- Locates the lower end of a pedal's return spring, so that it cannot wander on its seat.
- Datum: top of the deck on which it stands, on the spring's axis; mm.
- Spring: 18 outside, 15 inside, standing on the same deck; it is dropped on after the post is fixed.
- Held by an M5 screw from below, through a 5.8 hole; the screw's tip reaches 6.3 above the deck.
- The pedal comes down over it, to 9.5 above the deck at the lowest point; they must not touch.
- The post must be kept from turning while the screw is tightened.
- No foot load; wet, with chips about.
- 30,000 a year.

Small, solid and needed in tens of thousands, the post is cold headed from C10C wire, then drilled, tapped M5 and zinc plated against the wet.

Its height lies between two limits. It must cover the screw's 6.3 mm and stay under the pedal's 9.5 mm; 7.5 mm does both and leaves 2 mm below the pedal.

The lowest 2.5 mm is a hexagon, 12 mm across flats, which a socket holds while the screw is driven from below. Across its corners it measures 13.9 mm, so it is also what centres the 15 mm spring, with about 0.6 mm of play a side. Above it the post narrows to 11 mm, which gives the coils room as the pedal tilts the spring's upper end. The top edge is rounded so that the spring drops on easily.

The part in FreeCAD (millimetres):

```python
"""Spring post."""

import math

import FreeCAD as App
import Part
from FreeCAD import Vector

POST_D, POST_H, COLLAR_AF, COLLAR_H = 11, 7.5, 12, 2.5

post = Part.makeCylinder(POST_D / 2, POST_H)
post = post.makeFillet(0.4, [e for e in post.Edges if e.BoundBox.ZMin > POST_H - 0.01])

# a socket holds it here while its screw is tightened
collar_r = COLLAR_AF / math.cos(math.pi / 6) / 2
corners = [
    Vector(collar_r * math.cos(i * math.pi / 3), collar_r * math.sin(i * math.pi / 3), 0)
    for i in range(6)
]
collar = Part.Face(Part.makePolygon(corners + corners[:1])).extrude(Vector(0, 0, COLLAR_H))

result = post.fuse(collar).cut(Part.makeCylinder(2.5, POST_H)).removeSplitter()
Part.show(result)
```
